A drone lands on four sprung legs, tied in pairs by level cross braces. This fitting joins a leg to its brace; 400 are needed a year. Datum: the point where the two tubes' axes cross.

- The leg, a 22 mm tube, runs through. It leans 21.5° from the vertical, foot outward.
- The brace, also 22 mm, runs level and inward. Its end lies 20 mm from the datum.
- Both tubes have 4.1 mm cross holes, fore and aft: the leg's at the datum, the brace's 36 mm inward.
- The fitting must hold the angle between them, so that the brace shares the leg's bending. A landing at 1 m/s with 50 kg puts 25 J into the four legs.
- A hose clip sits on the front brace 62 mm from the datum.
- Wet grass, grit and sun.

The corner must resist opening and closing, so its stiffness matters more than its hold along the tubes. I have it laser-sintered in PA12: the 68.5° corner, the ribs and both bores come out in one step, and no mould is needed for 400 pieces.

The sleeve round the leg is 46 mm long and 28 mm across. The brace's socket reaches 48 mm from the datum, which gives it 28.5 mm of depth and stops short of the hose clip. Both bores are 22.3 mm, leaving 0.15 mm all round for epoxy. The glue takes up the play that bolts in 4.1 mm holes would leave.

A 4 mm gusset fills the upper corner, where leg and brace close to the smaller angle. A second 4 mm rib lies across it and joins the bolts' bosses. The bosses end in flats 29 mm apart, so heads and nuts sit square rather than on a round tube.

The model, in build123d:

```python
"""Brace tee."""

import math
from build123d import *

X, Y, Z = Vector(1, 0, 0), Vector(0, 1, 0), Vector(0, 0, 1)
CUT = Mode.SUBTRACT
LEAD_IN = 0.5


def plain(at, along, d, depth, **more):
    return {"at": tuple(Vector(at)), "along": tuple(along), "d": d, "depth": depth, **more}


SPLAY = 21.5
LEG_DOWN = Vector(math.sin(math.radians(SPLAY)), 0, -math.cos(math.radians(SPLAY)))
TEE_D, TEE_BORE, TEE_HALF, TEE_REACH, TEE_BOLT, TEE_FLAT, TEE_BOSS = 28, 22.3, 23, 48, 36, 14.5, 10
TEE_RIB, TEE_GUSSET = 4, (-22, 17)
BRACE_SHORT = 20  # from the leg's axis to the brace's end


def rod(start, along, d, length, mode=Mode.ADD):
    with Locations(Plane(origin=start, z_dir=along)):
        Cylinder(d / 2, length, align=(Align.CENTER, Align.CENTER, Align.MIN), mode=mode)


def slab(x0, x1, y0, y1, z0, z1, radius=0, mode=Mode.ADD):
    """A block between these faces, its upright edges rounded."""
    with BuildSketch(Plane.XY.offset(min(z0, z1))) as plan:
        with Locations(((x0 + x1) / 2, (y0 + y1) / 2)):
            RectangleRounded(abs(x1 - x0), abs(y1 - y0), radius) if radius else Rectangle(abs(x1 - x0), abs(y1 - y0))
    extrude(plan.sketch, abs(z1 - z0), dir=Z, mode=mode)


def outline(points, radius=0):
    """A polygon with rounded corners."""
    area = sum(a[0] * b[1] - a[1] * b[0] for a, b in zip(points, [*points[1:], points[0]]))
    with BuildSketch() as plan:
        Polygon(*(points if area > 0 else points[::-1]), align=None)
        if radius:
            fillet(plan.vertices(), radius)
    return plan.sketch


def drill(holes):
    for hole in holes:
        rod(hole["at"], hole["along"], hole["d"], hole["depth"], CUT)
        if "tap" in hole:
            rod(hole["at"], hole["along"], hole["tap"], hole["tap_depth"], CUT)
        if "countersink" in hole:
            with Locations(Plane(origin=hole["at"], z_dir=hole["along"])):
                Cone(hole["countersink"] / 2, hole["d"] / 2, (hole["countersink"] - hole["d"]) / 2, align=(Align.CENTER, Align.CENTER, Align.MIN), mode=CUT)


def lead_in(at, along, d, size=LEAD_IN):
    """The chamfer at the mouth of a bore."""
    with Locations(Plane(origin=at, z_dir=along)):
        Cone(d / 2 + size, d / 2, size, align=(Align.CENTER, Align.CENTER, Align.MIN), mode=CUT)


BRACE_TEE_BOLTS = [(Vector(), Y), (-X * TEE_BOLT, Y)]
run = LEG_DOWN
branch = -X
floor = BRACE_SHORT - 0.5
bolts = BRACE_TEE_BOLTS
ribbed = True

with BuildPart() as fitting:
    rod(-run * TEE_HALF, run, TEE_D, 2 * TEE_HALF)
    rod((0, 0, 0), branch, TEE_D - 0.4, TEE_REACH)
    for at, along in bolts:
        rod(at - along * TEE_FLAT, along, TEE_BOSS, 2 * TEE_FLAT)
    if ribbed:
        slab(-TEE_BOLT, 0, -TEE_FLAT, TEE_FLAT, -TEE_RIB / 2, TEE_RIB / 2)
        extrude(Plane.XZ * outline([(0, 0), (-TEE_BOLT, 0), (-TEE_BOLT, TEE_D / 2 - 1), TEE_GUSSET, (-TEE_HALF * run.X, TEE_GUSSET[1])]), TEE_RIB / 2, both=True)
    rod(-run * TEE_REACH, run, TEE_BORE, 2 * TEE_REACH, CUT)
    rod(branch * floor, branch, TEE_BORE, TEE_REACH, CUT)
    for mouth, inward in ((run * TEE_HALF, -run), (-run * TEE_HALF, run), (branch * TEE_REACH, -branch)):
        lead_in(mouth, inward, TEE_BORE, 0.8)
    drill([plain(at - along * TEE_FLAT, along, 4.3, 2 * TEE_FLAT) for at, along in bolts])

result = fitting.part
```
